Every end of the two alumina insulators in a vacuum interrupter needs a ring that centres the stack, cushions the seal and shades the ceramic from arc vapour. One design serves all four places: 24,000 a year.

Datum: the insulator's end face, positive into its bore.

- Insulator: 106 mm outside, bore 86 mm, with a seat 87 mm wide and 6 mm deep; the seat's mouth is chamfered 1.5 mm.
- On the other side stands either a copper neck, 93 mm outside and 2.5 mm thick, or a steel cap, 93 mm outside with a 1 mm edge. Centre both.
- A 64 mm contact must pass through during assembly.
- Parts are joined near 800 °C; steel then shrinks about 0.35 mm more on the radius than alumina.
- 12 kV service, 75 kV impulse: no sharp edge may face the vacuum.

Soft copper can yield between steel and alumina, so the ring is oxygen-free copper sheet, 1.5 mm thick. The quantity pays for a draw tool; register and lip are turned afterwards.

A 99 mm flange lies on the alumina. Its outer side has a register 93.2 mm wide and 0.5 mm deep, which centres neck or cap and leaves 1 mm of copper as the cushion.

The pilot is 86 mm in the 87 mm seat. That looks loose, but copper outgrows alumina by about 11 x 10⁻⁶ x 760 K x 86 mm = 0.7 mm at brazing heat, so it centres when it matters and can't burst the ceramic.

From the pilot a sleeve narrows to 82 mm and reaches 10 mm into the insulator. Its end turns inward and rolls back 4 mm, which hides the cut edge from the field; the edge toward the axis is rounded 1 mm. The 72 mm bore passes the contact with 4 mm all round.

CAD program (build123d, mm):

```python
"""Skirt."""

from build123d import *

BRAZE = 0.2  # play of a brazed spigot, on its diameter
NECK_D = 93
SEAT_D = 87
SKIRT_RIM_D, SKIRT_T = 99, 1.5
PILOT_D, PILOT_L = SEAT_D - 1, 4  # grows to within 0.25 of its seat at brazing heat
SLEEVE_D, SKIRT_L, SKIRT_R = 82, 10, 1.6
REGISTER = 0.5  # depth of the recess that takes a neck or a cap
LIP_D, LIP_L, LIP_R, LIP_EDGE = 72, 4, 1.2, 1  # the lip is rolled back and rounded, to keep cut edges out of the field
HANGING = (Align.CENTER, Align.CENTER, Align.MAX)


def drawn(outline, radii, t):
    """A drawn shell: its outer line from the hole to the rim, the radii there, and its thickness."""
    with BuildPart() as shell:
        with BuildSketch(Plane.XZ):
            with BuildLine():
                FilletPolyline(*outline, radius=radii)
                offset(amount=t, side=Side.RIGHT)
            make_face()
        revolve(axis=Axis.Z)
    return shell.part


SKIRT_FORM = ([(LIP_D / 2, SKIRT_L - LIP_L), (LIP_D / 2, SKIRT_L), (SLEEVE_D / 2, SKIRT_L), (PILOT_D / 2, PILOT_L), (PILOT_D / 2, 0),
               (SKIRT_RIM_D / 2, 0)], [LIP_R + SKIRT_T, LIP_R + SKIRT_T, SKIRT_R + SKIRT_T, SKIRT_R], SKIRT_T)

with BuildPart() as skirt:
    add(drawn(*SKIRT_FORM))
    fillet(skirt.edges().sort_by_distance((0, LIP_D / 2, SKIRT_L - LIP_L))[0], LIP_EDGE)
    with Locations((0, 0, REGISTER - SKIRT_T)):
        Cylinder((NECK_D + BRAZE) / 2, SKIRT_T, align=HANGING, mode=Mode.SUBTRACT)

result = skirt.part
```
